- At each end of a grinder's table a tray must catch the coolant and lead it back onto the table. One design serves both ends.
- Datum: the start of the table's seat, in mm; the tray runs outward from there.
- Seat: 120 long and 830 wide, rising outward by 0.6°. It has M8 threads at 25 and 85, each at 125, 260 and 398 to both sides of the middle. A foam seal lies across it.
- The table's side rims meet the tray at the datum, 58 above the seat. The tray's rim must run on level from there.
- The enclosure's end wall dips in, 760 wide, down to 40 above the datum. As the table moves, it stands anywhere up to 950 outward. Coolant runs down it.
- A separate end plate, 824 wide, closes the outer end.
- A fixed trough's rims lie 22 below the seat.
- Load: own weight and a film of coolant.
- 120 a year.

The end wall drips as far out as 950 mm, so I make the tray 1060 long. That leaves 110 behind the wall at full stroke.

It is one sheet of 3 mm S235, cut and folded to a U 830 wide, then powder-coated with its end plate. The folded sides do more than hold water. The tray hangs 940 beyond its seat with about 0.21 N per mm. As a flat sheet it would sag about 50 mm, and the fall of 10 mm toward the table would be lost. With the sides it sags about 0.4 mm at the tip by calculation, counting their taper and the end plate's 13 N.

The sides are 58 high at the table and 47 at the tip. The floor rises by the same 11, so their upper edge runs on level with the table's rim.

Twelve holes of 9 match the seat's threads in two rows, 60 apart. The pattern is symmetrical, so the tray fits either end when turned round. The outer holes lie 14 from the sides' inner faces, which leaves the screw heads clear of the bends.

The model, in build123d:

```python
"""Wing."""

import math
from typing import NamedTuple
from build123d import *

RIGHT = (1, 0, 0)
BACK = (0, 1, 0)
UP = (0, 0, 1)
DOWN = (0, 0, -1)
CUT = Mode.SUBTRACT
LOW = (Align.CENTER, Align.CENTER, Align.MIN)
HALF_TURN = Rot(0, 0, 180)
CLEARANCE = {4: 4.5, 5: 5.5, 6: 6.6, 8: 9, 10: 11, 12: 13.5, 16: 17.5, 20: 22, 24: 26}
SOCKET_HEAD = {4: (7, 3), 5: (8.5, 4), 6: (10, 5), 8: (13, 6), 10: (16, 8), 12: (18, 10), 16: (24, 14), 20: (30, 17)}  # diameter, key
CAP = "ISO4762"
BUTTON = "ISO7380"
BOLT = "ISO4017"
SCREW_KINDS = {CAP: "cap screw", BUTTON: "button head screw", BOLT: "bolt"}


class Screws(NamedTuple):
    """A pattern of like screws: heads seat on `seats`, shanks run along `way` through `grip` of the held piece, once in each of `frames`."""
    standard: str
    d: int
    length: float
    grip: float
    way: tuple
    seats: list
    frames: list = [Location()]
    role: str = ""

    @property
    def name(self):
        """Plain fasteners of one size are one piece of the parts list."""
        return self.role or f"M{self.d}x{self.length} {SCREW_KINDS[self.standard]}"


def aim(at, way):
    return Plane(at, z_dir=way).location


TABLE_X = -35
TABLE = Pos(TABLE_X, 0, 0)
BED_ENDS = [HALF_TURN, Location()]
TRAY_SHEET = 3
TABLE_SIDE = 880
TABLE_Y = 415
TABLE_RIM = 940
TABLE_FLOOR = 882
WING_LENGTH, WING_RISE = 1060, 0.6  # the wings drain toward the table
WINGS = [end * Pos(TABLE_SIDE, 0, TABLE_FLOOR) * Rot(0, -WING_RISE, 0) for end in BED_ENDS]
WING_SCREWS = Screws(BUTTON, 8, 16, TRAY_SHEET, DOWN, [(x, y, TRAY_SHEET) for x in (25, 85) for y in (-398, -260, -125, 125, 260, 398)], [TABLE * w for w in WINGS])


def rounds(points, way, d, length, mode=Mode.ADD):
    with Locations(*[aim(p, way) for p in points]):
        Cylinder(d / 2, length, align=LOW, mode=mode)


def bore(d, z0, z1):
    rounds([(0, 0, z0)], UP, d, z1 - z0, CUT)


def outline(corners):
    """A sketch through corners (u, v) or (u, v, radius)."""
    with BuildSketch() as sketch:
        Polygon(*[c[:2] for c in corners], align=None)
        for u, v, radius in (c for c in corners if len(c) == 3 and c[2]):
            fillet(sketch.vertices().sort_by_distance((u, v, 0))[0], radius)
    return sketch.sketch


def prism(axis, corners, start, end, mode=Mode.ADD):
    """Extrudes a section along "X" (corners are y, z), "Y" (x, z) or "Z" (x, y)."""
    plane, way = {"X": (Plane.YZ, RIGHT), "Y": (Plane.XZ, BACK), "Z": (Plane.XY, UP)}[axis]
    section = Pos(Vector(way) * start) * plane.location * outline(corners)
    add(extrude(section, end - start, dir=way, mode=Mode.PRIVATE), mode=mode)


def folded(line, thickness):
    """The section of a sheet that lies to the left of a line; each bend has an inside radius of one thickness."""
    ways = [(Vector(b) - Vector(a)).normalized() for a, b in zip(line, line[1:])]
    near, far = [], []
    for point, before, after in zip(line, ways[:1] + ways, ways + ways[-1:]):
        shift = Vector(-before.Y - after.Y, before.X + after.X) * (thickness / (1 + before.dot(after)))
        turn = round(before.cross(after).Z, 6)
        radii = (0, 0) if not turn else (2 * thickness, thickness) if turn > 0 else (thickness, 2 * thickness)
        near.append((*point, radii[0]))
        far.append((point[0] + shift.X, point[1] + shift.Y, radii[1]))
    return near + far[::-1]


def seats(screws, own=None):
    """The screws' seats, z into the work: in their own frame, or all of them as seen from a piece that stands at `own`."""
    frames = [Location()] if own is None else [own.inverse() * frame for frame in screws.frames]
    return [frame * aim(seat, screws.way) for frame in frames for seat in screws.seats]


def clear_holes(screws, own=None, sunk=0):
    with Locations(*seats(screws, own)):
        Cylinder(CLEARANCE[screws.d] / 2, screws.grip, align=LOW, mode=CUT)
        if sunk:
            bore(SOCKET_HEAD[screws.d][0] + 2, -sunk, 0)


WING_ROOT = TABLE_RIM - TABLE_FLOOR
WING_TIP = round(WING_ROOT - WING_LENGTH * math.tan(math.radians(WING_RISE)))

with BuildPart() as wing:
    prism("X", folded([(-TABLE_Y, WING_ROOT), (-TABLE_Y, 0), (TABLE_Y, 0), (TABLE_Y, WING_ROOT)], TRAY_SHEET), 0, WING_LENGTH)
    prism("Y", [(0, WING_ROOT), (WING_LENGTH, WING_ROOT), (WING_LENGTH, WING_TIP)], -TABLE_Y, TABLE_Y, CUT)
    clear_holes(WING_SCREWS)

result = wing.part
```
